Closing the back of a bench wire bonder over its transformer and mains wiring, this cover must need a tool to remove, yet slide off backwards past the head's column, which is 90 wide and starts at x -287. In mm from the floor under the bond point (x to the operator, z up), the base offers M4 threads at (-369,±120,76) and (-369,±262,76) and is 574 to 616 wide; the mains inlet and fuses fill y 150 to 230, z 100 to 124 on the same face. In front, a console 642 wide ends in an arc of 1277 radius, at x -208 on the centreline, with its top at z 199 and supporting tails under z 195 at y ±160 and ±270; above, doors 180 wide overhang to x -436 at z 201. Guards fixed to the column lie at z 191.5 to 194.5, out to y ±70 and back to x -353, and keep fingers off the mains wiring while the doors are open. The transformer's warmth must escape, and 300 are made yearly.

It is a large shell with curved sides, so I pour it in polyurethane in a mould and paint it. The wall is 4 mm, and the top is level with the console at z 199.

The front edge follows the console's arc with a 0.8 mm gap and rests on its tails. An opening 124 mm wide in the top runs out through that edge, so the cover slides past the column. The guards lie 0.5 mm under the top and reach 8 mm past the opening's sides and rear, so they close what the column leaves open.

Mouldings shrink by varying amounts. The two inner screws pass 4.8 mm holes and centre the cover; the outer two pass slots 6.3 mm long, which give 1.15 mm each way. Bosses inside bear on the base.

A 92 x 40 mm window clears the inlet and fuses. Six vents of 94 x 4 mm let warm air out, and ledges at z 68 to 71 close the gap beside the base. A central bulge to x -426 follows the overhanging doors.

The part in CadQuery (millimetres):

```python
"""Rear cover."""

import cadquery as cq

SIDES = (-1, 1)

WALL = 4
SEAM = 0.8
REAR_PAD_X, REAR_SCREW_Z = -369, 76
REAR_INNER, REAR_OUTER = [[(s * y, REAR_SCREW_Z) for s in SIDES] for y in (120, 262)]
REAR_HOLE, REAR_SLOT = 4.8, 1.5  # ISO 273 coarse; the inner holes centre the rear cover, and the outer ones are slotted for its shrinkage
MAINS = (192, 112)
HOUSING_TOP, HOUSING_HALF, HOUSING_REAR, BULGE_REAR, BULGE_HALF = 199, 321, -377, -426, 88
CONSOLE_SEAM_X = -208
CONSOLE_SEAM_R = 1277


def rear_cover_body(inset):
    rear, half, top = HOUSING_REAR + inset, HOUSING_HALF - inset, HOUSING_TOP - inset
    bulge_rear, bulge_half = BULGE_REAR + inset, BULGE_HALF - inset
    body = (
        cq.Workplane("XY", origin=(0, 0, 40 - inset))
        .moveTo(-160 + inset, half)
        .spline([(-270, half - 6.5), (rear, half - 20)], includeCurrent=True)
        .lineTo(rear, bulge_half)
        .lineTo(bulge_rear, bulge_half - 2)
        .lineTo(bulge_rear, 2 - bulge_half)
        .lineTo(rear, -bulge_half)
        .lineTo(rear, 20 - half)
        .spline([(-270, 6.5 - half), (-160 + inset, -half)], includeCurrent=True)
        .close()
        .extrude(top - (40 - inset))
    )
    body = body.edges("|Z and <X").fillet(8 - inset)
    body = (
        body.edges("|Z")
        .filter(lambda e: abs(e.Center().x - rear) < 0.1 and abs(e.Center().y) < BULGE_HALF + 1)
        .fillet(3 + inset)
    )
    body = (
        body.edges("|Z")
        .filter(lambda e: abs(e.Center().x - rear) < 0.1 and abs(e.Center().y) > half - 21)
        .fillet(8 - inset)
    )
    body = body.faces(">Z").edges("not >X").fillet(5 - inset)
    under_bulge = (
        cq.Workplane("XZ")
        .polyline([
            (rear, 30),
            (rear, 105 + inset),
            (bulge_rear - 2, 146 + inset),
            (bulge_rear - 2, 30),
        ])
        .close()
        .extrude(BULGE_HALF + 10, both=True)
    )
    return body.cut(under_bulge)


cover = rear_cover_body(0).cut(rear_cover_body(WALL))

ledge_limit = rear_cover_body(WALL / 2)
for s in SIDES:  # ledges close the gap beside the base
    ledge = (
        cq.Workplane("XY", origin=(0, 0, 68))
        .polyline([
            (HOUSING_REAR, s * 289),
            (-165, s * 311),
            (-165, s * HOUSING_HALF),
            (HOUSING_REAR, s * HOUSING_HALF),
        ])
        .close()
        .extrude(3)
    )
    cover = cover.union(ledge.intersect(ledge_limit))

console_seam = (
    cq.Workplane("XY", origin=(CONSOLE_SEAM_X + CONSOLE_SEAM_R, 0, 0))
    .circle(CONSOLE_SEAM_R + SEAM)
    .extrude(300)
)
cover = cover.cut(console_seam)

underside = (
    cq.Workplane("XZ")
    .moveTo(-150, 46)
    .threePointArc((-290, 53), (-385, 68))
    .lineTo(-385, 30)
    .lineTo(-150, 30)
    .close()
    .extrude(330, both=True)
)
cover = cover.cut(underside)

top_opening = (
    cq.Workplane("XY", origin=(0, 0, HOUSING_TOP - 6))
    .center((-345 - 150) / 2, 0)
    .rect(345 - 150, 2 * 62)
    .extrude(6)
    .edges("|Z")
    .fillet(8)
)
cover = cover.cut(top_opening)

rear_pads = cq.Workplane("YZ", origin=(REAR_PAD_X, 0, 0))
cover = cover.union(rear_pads.pushPoints(REAR_INNER + REAR_OUTER).circle(12 / 2).extrude(-5))
cover = cover.cut(rear_pads.pushPoints(REAR_INNER).circle(REAR_HOLE / 2).extrude(-9))
cover = cover.cut(
    rear_pads.pushPoints(REAR_OUTER).slot2D(REAR_SLOT + REAR_HOLE, REAR_HOLE).extrude(-9)
)

mains = (
    cq.Workplane("YZ", origin=(REAR_PAD_X, 0, 0))
    .center(*MAINS)
    .rect(92, 40)
    .extrude(-10)
    .edges("|X")
    .fillet(4)
)
cover = cover.cut(mains)

vents = (
    cq.Workplane("YZ", origin=(HOUSING_REAR - 1, 0, 0))
    .pushPoints([(y, z) for y in (-192, 192) for z in (150, 160, 170)])
    .slot2D(90 + 4, 4)
    .extrude(6)
)
cover = cover.cut(vents)

result = cover
```
